A welding torch hangs beside a robot's wrist, its axis parallel to the tool flange's and 245 mm away. The flange follows ISO 9409-1-50-4-M6: four M6 threads on a 50 mm circle, a 63 mm pilot and a 6 mm dowel on the same circle, standing 6 mm out. The torch has a round waist, 32 mm in diameter and 14 mm wide, with a 4 mm index hole on the side toward the flange. A separate cap closes round its outer half with two M5 screws 45 mm apart. The torch's tip, 234 mm beyond the waist and 31 mm nearer the flange's axis, may meet a person or the work with 150 N from any side. It must go back in the same position after service. Volume is 200 a year.

The torch's waist sets the thickness, and the bracket is milled from 6061-T6 plate, on both sides. A thickness of 14 mm leaves no play in the 14 mm waist, and rolled plate of that size can be some tenths thicker: the torch may then not go in. So each face lies 0.05 mm inside the waist, which makes 13.9 mm in all, milled from 16 mm plate. The cap sits in the same waist, and its designer is asked to take 0.05 mm off each of its faces, to 13.9 mm too.

An arm 30 mm wide runs from an 84 mm disc to the torch. The torch's tip lies 292 mm from the arm's root, so 150 N there gives at worst 44 N m and 43,800 / (30 × 13.9² / 6) = 45 MPa.

The disc has a 63 mm recess, 2.45 mm deep, for the flange's pilot, and 3.95 mm counterbores for the screw heads; 7.5 mm stays between them at a thickness of 13.9 mm.

At the far end the plate widens to 58 mm for the cap's threads. Its face stops 0.5 mm short of the torch's axis, so the cap can draw up and grip. A pin hole in the saddle, 8 mm deep, indexes the torch: it goes in one way and can't turn.

The model, in build123d:

```python
"""Torch bracket."""

import math
from functools import cache
from build123d import *

PITCH = {2: 0.4, 2.5: 0.45, 3: 0.5, 4: 0.7, 5: 0.8, 6: 1, 8: 1.25, 10: 1.5, 12: 1.75}
TAP_DRILL = {2.5: 2.05, 3: 2.5, 4: 3.3, 5: 4.2, 6: 5, 8: 6.8, 10: 8.5, 12: 10.2}
CLEAR = {2.5: 2.9, 3: 3.4, 4: 4.5, 5: 5.5, 6: 6.6, 8: 9, 12: 14}
EDGE = 0.5  # lead-in on turned corners
PIN_FIT = 0.02  # a dowel's hole is reamed this much under to hold it, and this much over to take it
TOOL_PILOT = 63
TOOL_PCD = 50
TOOL_DOWEL = 6
TOOL_DOWEL_IN = 6
BRACKET_D, BRACKET_T, BRACKET_W, BRACKET_SUNK = 84, 14, 30, 2.5
WAIST_PLAY = 0.05  # each face is milled this much inside BRACKET_T, the width of the torch's waist
TORCH_R, TORCH_GRIP, CLAMP_W, CLAMP_L, CLAMP_GAP, CLAMP_SCREWS = 245, 32, 58, 34, 1, 45
BRACKET_HEAD = 4
CLAMP_THREAD = 14
TORCH_PIN, TORCH_PIN_IN = (4, 12), 8  # in the bracket's saddle: a torch goes in one way only, and can't turn


def section(*points, edge=EDGE):
    """Half section about z through (diameter, z) points, with a lead-in on each square outside corner."""
    corners = [Vector(d / 2, 0, z) for d, z in points]
    turns = list(zip(corners[-1:] + corners[:-1], corners, corners[1:] + corners[:1]))
    sense = sum(b.cross(c).Y for _, b, c in turns)
    out = []
    for a, b, c in turns:
        before, after = b - a, c - b
        outside = before.normalized().cross(after.normalized()).Y * math.copysign(1, sense) > 0.99
        size = min(edge, 0.6 * min(before.length, after.length))
        if outside and b.X > 0 and size >= 0.25:
            out += [b - before.normalized() * size, b + after.normalized() * size]
        else:
            out.append(b)
    return Face(Wire.make_polygon(out))


def spun(*points):
    return Solid.revolve(section(*points, edge=0), 360, Axis.Z)


def drill_point(d, z):
    return (d, z), (0, z - 0.3 * d)


@cache
def tapped(m, depth):
    """A blind thread, down from z = 0, with the tap drill running on."""
    return spun((0, 0), (m, 0), (m, -depth), (TAP_DRILL[m], -depth), *drill_point(TAP_DRILL[m], -depth - 2.5 * PITCH[m]))


@cache
def reamed(d, depth):
    return spun((0, 0), (d, 0), (d, -depth), (d - 0.2, -depth), *drill_point(d - 0.2, -depth - 0.55))


@cache
def bored(d, depth):
    return spun((0, 0), (d, 0), (d, -depth), (0, -depth))


def circle_of(pcd, count, z, start=0, down=False):
    """Places on a bolt circle; their z points up, or down."""
    return [Rot(0, 0, start + 360 * k / count) * Pos(pcd / 2, 0, z) * Rot(180 * down, 0, 0) for k in range(count)]


def cut(tool, places):
    """Takes a hole's shape out of the piece being built, at each place."""
    add([tool.moved(place) for place in places], mode=Mode.SUBTRACT)


def clamp_screw_places(x):
    return [Pos(x, side * CLAMP_SCREWS / 2, BRACKET_T / 2) * Rot(0, 90, 0) for side in (-1, 1)]


TORCH_PIN_PLACE = Pos(TORCH_R - TORCH_GRIP / 2, 0, BRACKET_T / 2) * Rot(0, 90, 0)


@cache
def make_torch_bracket():
    face = TORCH_R - CLAMP_GAP / 2
    with BuildPart() as bracket:
        with BuildSketch(Plane.XY.offset(WAIST_PLAY)) as plan:
            Circle(BRACKET_D / 2)
            Rectangle(face, BRACKET_W, align=(Align.MIN, Align.CENTER))
            with Locations((face, 0)):
                Rectangle(CLAMP_L + 14, CLAMP_W, align=(Align.MAX, Align.CENTER))
            fillet([v for v in plan.vertices() if 0 < v.X < face - 1], 6.5)
            with Locations((TORCH_R, 0)):
                Circle(TORCH_GRIP / 2, mode=Mode.SUBTRACT)
        extrude(amount=BRACKET_T - 2 * WAIST_PLAY)
        cut(bored(TOOL_PILOT, BRACKET_SUNK), [Pos(0, 0, BRACKET_T)])
        cut(bored(CLEAR[6], BRACKET_T), circle_of(TOOL_PCD, 4, BRACKET_T, 45))
        cut(bored(11, BRACKET_HEAD), circle_of(TOOL_PCD, 4, 0, 45, down=True))
        cut(reamed(TOOL_DOWEL + PIN_FIT, TOOL_DOWEL_IN + 0.5), circle_of(TOOL_PCD, 1, BRACKET_T - BRACKET_SUNK))
        cut(tapped(5, CLAMP_THREAD), clamp_screw_places(face))
        cut(reamed(TORCH_PIN[0] - PIN_FIT, TORCH_PIN_IN + 1), [TORCH_PIN_PLACE * Pos(0, 0, 1)])
    return bracket.part


result = make_torch_bracket()
```
